Racking a breaker starts with a nut that travels along a screw. Two levers, one on each side of the nut, turn that travel into the swing of a cross shaft. This brief is for that lever; 6,000 a year, two per cradle.

Datum: the cross shaft's axis and the nut's mid-plane.

- Attach rigidly to the 18 mm shaft.
- Engage the nut's trunnions, 10 mm in diameter, whose axis runs on a line 22 mm below the shaft. They extend from 14 to 21 mm each side of the mid-plane.
- Follow them 15.5 mm each way, a swing of 35° either side of straight down, without letting go or jamming.
- Take 3 kN from each trunnion as the breaker's blades enter, when the lever stands about 10 to 18° from straight down.
- Hold the shaft when a short circuit thrusts the connected breaker outward with 15 kN: 4.9 kN from each trunnion, at full swing.
- Clear the base, 38 mm below the shaft, and the ribs 37 mm from the mid-plane.
- One part for both sides.

The trunnion moves in a straight line while the lever swings, so its distance from the shaft changes from 22 to 22 / cos 35° = 26.9 mm. An open slot, 10.2 mm wide, lets it slide.

The slot's floor lies 16.4 mm from the shaft's centre, 0.6 mm beyond the trunnion's nearest point. The tines end at 32 mm, where they still cover the whole trunnion at full swing. Longer ones would come closer to the base.

The fork is laser-cut from 6 mm S355, which is strong and welds well to the shaft. Its thickness fits the 7 mm trunnions with 0.5 mm free on each side. The plate is 34 mm wide, which leaves 11.9 mm for each tine: 3000 N / (11.9 × 6 mm²) is 42 MPa in shear, and the load sits less than 2 mm beyond the tine's root as the blades enter.

The short circuit is worse. Its 15 kN reaches the shaft through two locking claws, 17.5 mm from the axis, and the two forks hold it at 26.9 mm: 15 × 17.5 / (2 × 26.9) = 4.9 kN each. That bears 5.4 mm beyond the root and bends the tine to 4900 × 5.4 / (6 × 11.9² / 6) = 187 MPa. This load sets the plate's width: a 26 mm plate would have 7.9 mm tines, which would see 424 MPa there, above the 355 MPa at which S355 yields. At 34 mm the fork still clears the base by 2.8 mm.

A 30 mm round eye with an 18.1 mm hole slips over the shaft for welding. The plate is flat and symmetrical, so both sides use the same part.

The model, in build123d:

```python
"""Racking fork, drawn at full swing.

The shaft's axis runs along x through y = 220, z = 41; x = 0 is a face of the plate, not the nut's mid-plane.
"""

from math import acos, asin, atan2, cos, degrees, dist, radians, sin
from build123d import *

def polar(centre, r, angle):
    return centre[0] + r * cos(radians(angle)), centre[1] + r * sin(radians(angle))


def bearing(start, end):
    return degrees(atan2(end[1] - start[1], end[0] - start[0]))


PLAY = 0.2
FREE = 0.1
PIN_D = 10
RACK_TRAVEL = 60
ARM_R = 52
CROSS_SHAFT = (220, 41)
CROSS_D = 18
SCREW_Z = 19
SWING = degrees(asin(RACK_TRAVEL / 2 / ARM_R))
SLIDE_T = 6
ADD = Mode.ADD
CUT = Mode.SUBTRACT


def discs(d, *centres, mode=ADD):
    with Locations(*centres):
        Circle(d / 2, mode=mode)


def holes(d, *centres):
    discs(d, *centres, mode=CUT)


def lever(a, ra, b, rb, mode=ADD):
    """Two round ends and the tangents between them."""
    way, spread = bearing(a, b), degrees(acos((ra - rb) / dist(a, b)))
    tail, nose = [polar(a, ra, way + turn) for turn in (spread, 180, -spread)], [polar(b, rb, way + turn) for turn in (-spread, 0, spread)]
    rim = [Edge.make_three_point_arc(*tail), Edge.make_line(tail[2], nose[0]), Edge.make_three_point_arc(*nose), Edge.make_line(nose[2], tail[0])]
    add(Face(Wire(rim)), mode=mode)


def slot(a, b, wide):
    lever(a, wide / 2, b, wide / 2, mode=CUT)


way = SWING - 90
with BuildPart() as fork:
    with BuildSketch(Plane.YZ):
        discs(30, CROSS_SHAFT)
        with Locations(polar(CROSS_SHAFT, 16, way)):
            RectangleRounded(32, 34, 3, rotation=way)
        slot(polar(CROSS_SHAFT, CROSS_SHAFT[1] - SCREW_Z - 0.5, way), polar(CROSS_SHAFT, 40, way), PIN_D + PLAY)
        holes(CROSS_D + FREE, CROSS_SHAFT)
    extrude(amount=SLIDE_T, dir=(1, 0, 0))

result = fork.part
```
